One small block must hold every optical part of a two-colour transceiver in line. The datum is where the fibre's axis meets the reflecting face of a 45 degree filter.

- Rear: a laser can, cap 3.75 x 4.0 long, is welded on by its 5.6 header, whose face is at -7.0.
- Isolator: 2.5 x 1.2, front face at -1.6.
- Splitting filter: 1.8 x 1.5 x 0.2, sending light from the fibre to the left.
- Blocking filter: 2.0 square, 0.3 thick, inner face 1.35 left.
- Detector: cap 4.7, face 2.05 left, moved up to 0.2 any way before gluing.
- Front: a 4.4 steel ring is welded on at 3.0.
- Fibre: in a 2.5 stub inside the ring, its end at 3.7, slid up to 0.3 either way into the focus before welding.

The housing leaves 3.6 above, 3.8 below and 4.9 to the right. The laser's beam is under 1 mm wide at the filter. The yearly number is 100,000, and cost matters.

Crossing bores, a square pocket and a slanted floor in a block this small are slow to mill 100,000 times. Metal injection moulding forms them all at once, in stainless 316, which also takes the welds at both ends.

The block is 6.0 x 6.0 and 10.0 long, so the 5.6 header and the 4.4 ring each land on a flat face. From the rear, a 3.85 bore 4.1 deep takes the laser's cap, a 2.6 bore seats the isolator, and a 1.0 hole lets the beam on to the filter.

From the left, a 5.1 round seat gives the detector's cap 0.2 all round for alignment and leaves a wall of 0.45, which the block's 0.4 corner rounding thins to 0.05 right at the mouth. In its floor a 2.1 square recess takes the blocking filter. Behind that a pocket 1.6 wide ends in a 45 degree floor, set back by the filter's thickness so that the reflecting face passes through the datum.

A 1.2 hole leads on to the fibre, with a shallow 2.8 counterbore at the front face.

The model, in CadQuery:

```python
"""Optics body, stood on its rear end.

The origin is the datum, where the fibre's axis meets the filter's reflecting face; +z points to the front, -x to the left and +y down.
"""

import math
import cadquery as cq

FERRULE = 2.5
PLAY = 0.05
EDGE = 0.15
CUBE = 6.0
CUBE_FRONT = 3.0
CUBE_REAR = 7.0
FOCUS_RANGE = 0.6
POCKET = 1.6
SPLITTER_T = 0.2
BLOCKER = 2.0
BLOCKER_X = -1.35
ISOLATOR_D, ISOLATOR_L, ISOLATOR_Z = 2.5, 1.2, -1.6
LASER_CAP = 3.75
APD_CAP = 4.7
APD_X = -2.05
APD_PLAY = 0.2


def filter_pocket():
    """The pocket whose slanted floor carries the 45 degree filter."""
    behind = SPLITTER_T * math.sqrt(2)
    return (
        cq.Workplane("XZ")
        .polyline([(BLOCKER_X, -POCKET / 2), (behind - POCKET / 2, -POCKET / 2), (behind + POCKET / 2, POCKET / 2), (BLOCKER_X, POCKET / 2)])
        .close()
        .extrude(POCKET / 2, both=True)
    )


body = (
    cq.Workplane("XY", origin=(0, 0, -CUBE_REAR))
    .rect(CUBE, CUBE)
    .extrude(CUBE_REAR + CUBE_FRONT)
    .edges("|Z")
    .fillet(0.4)
)

# seats of laser and isolator, and the beam's way
body = body.faces("<Z").workplane().hole(LASER_CAP + 2 * PLAY, CUBE_REAR + ISOLATOR_Z - ISOLATOR_L - 0.1)
body = body.faces("<Z").workplane().hole(ISOLATOR_D + 2 * PLAY, CUBE_REAR + ISOLATOR_Z)
body = body.faces("<Z").workplane().hole(1.0, CUBE_REAR + POCKET / 4)
body = body.faces(">Z").workplane().hole(1.2, CUBE_FRONT - POCKET / 2)

# spare room before the fibre stub's end, which stays 0.4 clear of the front face
body = body.faces(">Z").workplane().hole(FERRULE + 2 * EDGE, FOCUS_RANGE)

# seats of detector and filters
detector = cq.Workplane("YZ", origin=(APD_X + PLAY, 0, 0)).circle(APD_CAP / 2 + APD_PLAY).extrude(-CUBE)
blocker = cq.Workplane("YZ", origin=(BLOCKER_X, 0, 0)).rect(BLOCKER + 0.1, BLOCKER + 0.1).extrude(-CUBE)

result = body.cut(detector).cut(blocker).cut(filter_pocket())
```
